This cover closes a cast transceiver body and slides in a host's cage. Measure x rearward from the cage stop, in mm.
- Outside 13.55 x 8.55, ending at x 47.5; cage 8.95 high, at worst 8.80.
- Slides on from the rear over a body 12.95 wide and 8.1 high, with ribs 13.23 across; covers a finger band at x 5.5 to 6.9. The body has tapered pockets in its flanks for fixing, x 21.7 to 24.6, from 3.95 to 5.44 above the cover's underside. From x 34.6 to the connector opening it is open below, 11.7 wide, up to a circuit card 2.25 above the cover's underside.
- Leaves free: the band's fingers, which rise ahead of x 3.4; a latch post 2.6 wide, reaching back to x 5.15; a label's pointed recess in the body's roof from x 14.1, up to 11 wide; the host connector below, from x 37.1, 11.9 wide.
- Where its floor ends, ahead of the connector opening, it must ride over the cage's sprung tongue.
- Makes sprung electrical contact with the cage's roof.
- 0 to 70 °C. 300,000 a year.

The space between the body and the outside section is only 0.2 to 0.3 mm, so this is sheet: 0.2 mm quarter-hard 304 stainless, formed in a progressive die, folded round a mandrel and laser welded along one flank. Inside it is 13.15 mm wide, so the body's ribs spring its walls by 0.04 mm a side.

A 2.8 mm tab in each flank is bent into the body's pocket and wedges there. The floor ends in a lip rising at 45°, which lifts over the tongue instead of catching it.

Two springs, 2.3 mm wide, are cut from the roof and stand 0.6 mm proud near their free ends. In a cage of 8.80 they give 0.35 mm over a 6.7 mm lever: 1.5 × 200,000 × 0.2 × 0.35 / 6.7² = 468 MPa, under the strip's 515. A pointed opening shows the label.

The part in CadQuery (millimetres):

```python
"""Shell."""

import math
import cadquery as cq

WIDTH, HEIGHT, LENGTH = 13.55, 8.55, 47.5
OPEN_X, OPEN_W = LENGTH - 10.4, 11.9  # open underneath for the host's connector
SHEET, BEND_R, SLIT, SEAM, SEAM_Z = 0.2, 0.2, 0.25, 0.05, 7.9
SHELL_X, SLIT_END, V_TIP, V_END, RAIL_W = 3.6, 5.7, 14.1, 21.3, 0.85
STRIP_Y, STRIP_W, STRIP_HOLE = 3.35, 2.3, (6.05, 14.1)  # grounding springs
STRIP_ROOT, STRIP_KNEE, STRIP_CREST, STRIP_TIP = 13.9, 12.75, 7.2, 6.45
KNEE_RISE, STRIP_RISE, STRIP_TIP_RISE = 0.15, 0.6, 0.5
WINDOW_X, WINDOW_Z, TAB_Z, TAB_L = (21.5, 24.8), 3.95, 5.4, 1.35  # the window's metal is a tab, staked into the body
SIGHT_X, SIGHT_Z, RELIEF_Z = (35.9, 37.6), (1.85, 2.95), 0.5
LIP_W, LIP_H = 11.4, 1.7  # the floor's end rises at 45 degrees: it rides over the cage's tongue, and closes the room under the card
GAP = 0.1
NICHE_W = 2.9
POCKET_X = (-2.4, 5.4)
SIDES = (1, -1)
STRIP_LINE = [(STRIP_HOLE[1] + GAP, 0), (STRIP_ROOT, 0), (STRIP_KNEE, KNEE_RISE), (STRIP_CREST, STRIP_RISE), (STRIP_TIP, STRIP_TIP_RISE)]
LIP_LINE = [(OPEN_X - LIP_H - 3 * SHEET, 0), (OPEN_X - LIP_H - GAP, 0), (OPEN_X - GAP, LIP_H)]


def about(middle, size):
    return middle - size / 2, middle + size / 2


def block(x, y, z):
    """A box, from and to along each of the axes."""
    spans = (x, y, z)
    return cq.Workplane(origin=tuple(sum(s) / 2 for s in spans)).box(*(abs(s[1] - s[0]) for s in spans))


def leaf(workplane, corners, radius, thickness):
    """The edge view of a bent tongue of sheet."""
    points = [cq.Vector(*corner) for corner in corners]
    bend = radius + thickness / 2
    profile = workplane.moveTo(*corners[0])
    # Out along one face of the sheet, and back along the other
    for line in (points, points[::-1]):
        ways = [(b - a).normalized() for a, b in zip(line, line[1:])]
        normals = [cq.Vector(-way.y, way.x) for way in ways]
        start = line[0] + normals[0] * (thickness / 2)
        profile = profile.lineTo(start.x, start.y)
        for corner, n0, n1 in zip(line[1:], normals, normals[1:]):
            turn = math.copysign(1, n0.cross(n1).z)
            center = corner + (n0 + n1) * (turn * bend / (1 + n0.dot(n1)))
            arm = thickness / 2 - turn * bend
            a, m, b = (center + n * arm for n in (n0, (n0 + n1).normalized(), n1))
            profile = profile.lineTo(a.x, a.y).threePointArc((m.x, m.y), (b.x, b.y))
        end = line[-1] + normals[-1] * (thickness / 2)
        profile = profile.lineTo(end.x, end.y)
    return profile.close()


half, mid, rail = WIDTH / 2, (WIDTH - SHEET) / 2, WIDTH / 2 - RAIL_W
floor, roof = (0, SHEET), (HEIGHT - SHEET, HEIGHT)
root, knee = TAB_Z + BEND_R, TAB_Z - SHEET / 2
reach = TAB_L + (1 - math.pi / 2) * (root - knee)

shell = (
    cq.Workplane("YZ", origin=(SHELL_X, 0, HEIGHT / 2))
    .rect(WIDTH, HEIGHT)
    .extrude(LENGTH - SHELL_X)
    .edges("|X")
    .fillet(BEND_R + SHEET)
    .faces("<X or >X")
    .shell(-SHEET)
)
shell = shell.cut(block((SHELL_X, LENGTH), (-half, -half + SHEET), about(SEAM_Z, SEAM)))

# Slit in the roof, and openings for the label, the latch post and the host's connector
label = (
    cq.Workplane(origin=(0, 0, HEIGHT))
    .polyline([(V_TIP, 0), (V_END, -rail), (LENGTH, -rail), (LENGTH, rail), (V_END, rail)])
    .close()
    .extrude(-SHEET)
)
lip = leaf(cq.Workplane("XZ"), [(x, SHEET / 2 + up) for x, up in LIP_LINE], BEND_R, SHEET).extrude(LIP_W / 2, both=True)
shell = (
    shell.cut(block((SHELL_X, SLIT_END), about(0, SLIT), roof))
    .cut(label)
    .cut(block((SHELL_X, POCKET_X[1]), about(0, NICHE_W), floor))
    .cut(block((LIP_LINE[0][0], LENGTH), about(0, OPEN_W), floor))
    .union(lip)
)

# Side windows and tabs
shell = shell.cut(block(SIGHT_X, (-half, half), SIGHT_Z)).cut(block(WINDOW_X, (-half, half), (WINDOW_Z, root)))
for side in SIDES:
    # The low slot runs right through the bend
    shell = shell.cut(block(SIGHT_X, (side * (half - BEND_R - SHEET), side * half), (0, RELIEF_Z)))
    tab = leaf(
        cq.Workplane("YZ", origin=(sum(WINDOW_X) / 2, 0, 0)),
        [(side * mid, root + SHEET), (side * mid, knee), (side * (mid - reach), knee)],
        BEND_R,
        SHEET,
    ).extrude((WINDOW_X[1] - WINDOW_X[0]) / 2 - SLIT, both=True)
    shell = shell.union(tab)

# Grounding springs
for side in SIDES:
    y = side * STRIP_Y
    strip = leaf(
        cq.Workplane("XZ", origin=(0, y, 0)),
        [(x, HEIGHT - SHEET / 2 + out) for x, out in STRIP_LINE],
        BEND_R,
        SHEET,
    ).extrude(STRIP_W / 2, both=True)
    shell = shell.cut(block(STRIP_HOLE, about(y, STRIP_W + 2 * SLIT), roof)).union(strip)

result = shell
```
